Shaft for a servo motor, 3000 rpm, 40 Nm peak either way, with a 700 N belt load at the middle of its drive end. Depths run rearward from the motor's mounting face.

- Drive end: 24 k6, depth −50 to 0, key 8 × 7 × 40, M8 centre thread
- Lip seal for 25 mm, depth 4.5 to 10.5
- Front bearing, bore 25, depth 16 to 31: fixes the shaft endwise and is pushed on from the drive end
- Magnet core, bore 32, depth 86 to 166, put on from the rear; it must carry the full torque and stay balanced
- Rear bearing, bore 20, depth 191 to 205
- Sensor hub, bore 16, depth 209 to 244, tight only over its first 11 mm
- Encoder coupling, bore 10, front end at depth 247, gripping about 8.5 mm

Make 5,000 a year.

C45 is turned from bar, and every seat is ground between centres. The diameters fall away from the core toward both ends, so each part slides on from its own side.

A 38 collar at depth 80 to 86 stops the core. The seat behind it is 32.05 for a shrink fit, so no key upsets the balance. The front bearing is held between the 32 body and a snap ring groove; another groove holds the rear one. Bearing seats are 0.012 oversize.

The seal's track is ground to 24.9, within h11, so the bearing passes without scratching it. A 15° lead-in spares the lip. But C45 as it comes from the bar is too soft to run under it: at 3000 rpm the track passes the lip at 3.9 m/s, which calls for at least 45 HRC, or the lip wears a groove and leaks. So the track is induction hardened to that from depth 3 to 11, and at least 0.3 deep once ground. This covers both of the seal's lips and starts 8 mm clear of the keyway. Grinding comes after it and takes out what the heat has warped.

Strength is checked at the keyway's inner end, where a 20 mm circle of steel is left. The belt bends it with 14 Nm, or 18 MPa; the peak torque twists it at 25 MPa. Together that is about 48 MPa before notch effects, low for C45. The diameters follow the bearings and stiffness.

The hub's seat is 16.025 for 11 mm, then 15.97.

The model, in build123d:

```python
"""Shaft."""

from functools import cache
from math import radians, tan
from build123d import *

LEAD_IN = 0.5
TAP_DRILL = {2: 1.6, 2.5: 2.05, 3: 2.5, 4: 3.3, 5: 4.2, 8: 6.8, 16: 14.5}
FRONT_BEARING, FRONT_BEARING_AT = (25, 52, 15), 16  # 6205
RETAINER_AT = FRONT_BEARING_AT + FRONT_BEARING[2]
REAR_BEARING = (20, 47, 14)
REAR_BEARING_AT = 191
SPRING_AT = REAR_BEARING_AT + REAR_BEARING[2]
STACK_AT = 86
END_D, END_L, END_RELIEF, SMALL_RELIEF = 24, 50, 2.5, 1.3
CENTRE_D, CENTRE_TAP, CENTRE_DRILL, TAIL_CENTRE_D = 12.2, 19, 25, 4
BODY_D, COLLAR_D, COLLAR_L, BACK_D, TACHO_SEAT_D, STUB_D = 32, 38, 6, 26, 16, 10
TACHO_HUB_AT, TACHO_PILOT_AT, STUB_AT, SHAFT_END_AT = 209, 220, 247, 256
TRACK_D, TRACK_END = 24.9, 12.5  # the seal's track is 25 h11 (DIN 3760), ground low so that the bearing passes it without touching; before that it is induction hardened to at least 45 HRC, from depth 3 to 11
BEARING_PRESS, CORE_PRESS, HUB_PRESS, SLIP = 0.012, 0.05, 0.025, 0.03  # the core's shrink fit bears 1800 Nm and the hub's 35, so neither has a key
KEY_H = 7
KEY_L = 40
KEYWAY_W = 7.97
KEYWAY_DEPTH = 4
KEY_AT = -25
CORE_L = 80
CIRCLIPS = dict(front=(23.9, 1.2, FRONT_BEARING_AT - 1.3), rear=(19, 1.2, SPRING_AT))  # DIN 471: groove diameter, thickness, depth


def slope(angle):
    return tan(radians(angle))


def outline(points, plane=Plane.XZ):
    """A closed sketch through (u, v) or (u, v, corner radius); on the XZ plane it is a half section (radius, z)."""
    with BuildSketch(plane) as sketch:
        Polygon(*(p[:2] for p in points), align=None)
        for u, v, radius in (p for p in points if len(p) > 2):
            fillet(sketch.vertices().sort_by_distance((u, v, 0))[0], radius)
    return sketch.sketch


def annulus(bore, outside, z=0):
    with BuildSketch(Plane.XY.offset(z)) as sketch:
        Circle(outside / 2)
        Circle(bore / 2, mode=Mode.SUBTRACT)
    return sketch.sketch


def blind(d, depth, thread=0, thread_depth=0):
    """A drilled hole from z = 0 toward -Z, with its point; its mouth is tapped or reamed wider."""
    mouth = [(thread / 2, 0), (thread / 2, -thread_depth), (d / 2, -thread_depth)] if thread else [(d / 2, 0)]
    with BuildPart() as hole:
        revolve(outline([(0, 0), *mouth, (d / 2, -depth), (0, -depth - d / 2 * slope(20))]))
    return hole.part


FLIP = Rot(180, 0, 0)


def shaft_steps():
    """Each diameter from the drive end on: (diameter, from, to, width of the wheel's relief if it is ground)."""
    return [(END_D + 0.01, -END_L, 0, END_RELIEF), (TRACK_D, 0, TRACK_END, SMALL_RELIEF), (FRONT_BEARING[0] + BEARING_PRESS, TRACK_END, RETAINER_AT, END_RELIEF),
            (BODY_D, RETAINER_AT, STACK_AT - COLLAR_L, 0), (COLLAR_D, STACK_AT - COLLAR_L, STACK_AT, 0), (BODY_D + CORE_PRESS, STACK_AT, STACK_AT + CORE_L, END_RELIEF),
            (BACK_D, STACK_AT + CORE_L, REAR_BEARING_AT, 0), (REAR_BEARING[0] + BEARING_PRESS, REAR_BEARING_AT, TACHO_HUB_AT, END_RELIEF),
            (TACHO_SEAT_D + HUB_PRESS, TACHO_HUB_AT, TACHO_PILOT_AT, SMALL_RELIEF), (TACHO_SEAT_D - SLIP, TACHO_PILOT_AT, STUB_AT, SMALL_RELIEF), (STUB_D - SLIP, STUB_AT, SHAFT_END_AT, SMALL_RELIEF)]


def shaft_grooves():
    """Wheel reliefs at the ground shoulders, and circlip grooves: (diameter, from, width)."""
    reliefs = [(d - 0.6, end - relief if end < STACK_AT else start, relief) for d, start, end, relief in shaft_steps() if relief]
    return reliefs + [(d, start, t + 0.1) for d, t, start in CIRCLIPS.values()]


def shaft_contour(stock=0):
    """The turned contour from the drive end on; stock is left on the seats that are ground."""
    # Chamfers, depth and length for each mm of it: the seal's lip rides up 15 degrees; a seat that rises less than a chamfer has none
    chamfers = {-END_L: (1, 1), 0: (0.35, 1 / slope(15)), TRACK_END: (0, 0), TACHO_PILOT_AT: (0, 0)}
    points = []
    for d, start, end, relief in shaft_steps():
        r = d / 2 + stock * bool(relief)
        down, run = chamfers.get(start if start < STACK_AT else end, (LEAD_IN, 1))
        down += stock * bool(relief and down)
        along = down * run
        points += [(r - down, start), (r, start + along), (r, end)] if start < STACK_AT else [(r, start), (r, end - along), (r - down, end)]
    return list(dict.fromkeys(points))


KEYWAY = Plane((0, KEYWAY_DEPTH - END_D / 2, KEY_AT), x_dir=(0, 0, 1), z_dir=(0, -1, 0))


@cache
def make_shaft():
    with BuildPart() as shaft:
        revolve(outline([(0, -END_L), *shaft_contour(), (0, SHAFT_END_AT)]))
        for d, start, width in shaft_grooves():
            extrude(annulus(d, COLLAR_D + 2, start), amount=width, mode=Mode.SUBTRACT)
        with BuildSketch(KEYWAY):
            SlotOverall(KEY_L, KEYWAY_W)
        extrude(amount=KEY_H, mode=Mode.SUBTRACT)
        with Locations(Pos(0, 0, -END_L) * FLIP):
            add(blind(TAP_DRILL[8], CENTRE_DRILL, 8, CENTRE_TAP), mode=Mode.SUBTRACT)
        for d, z, way in ((CENTRE_D, -END_L, 1), (TAIL_CENTRE_D, SHAFT_END_AT, -1)):
            revolve(outline([(0, z), (d / 2, z), (0, z + way * d / 2 / slope(30))]), mode=Mode.SUBTRACT)
    return shaft.part


result = make_shaft()
```
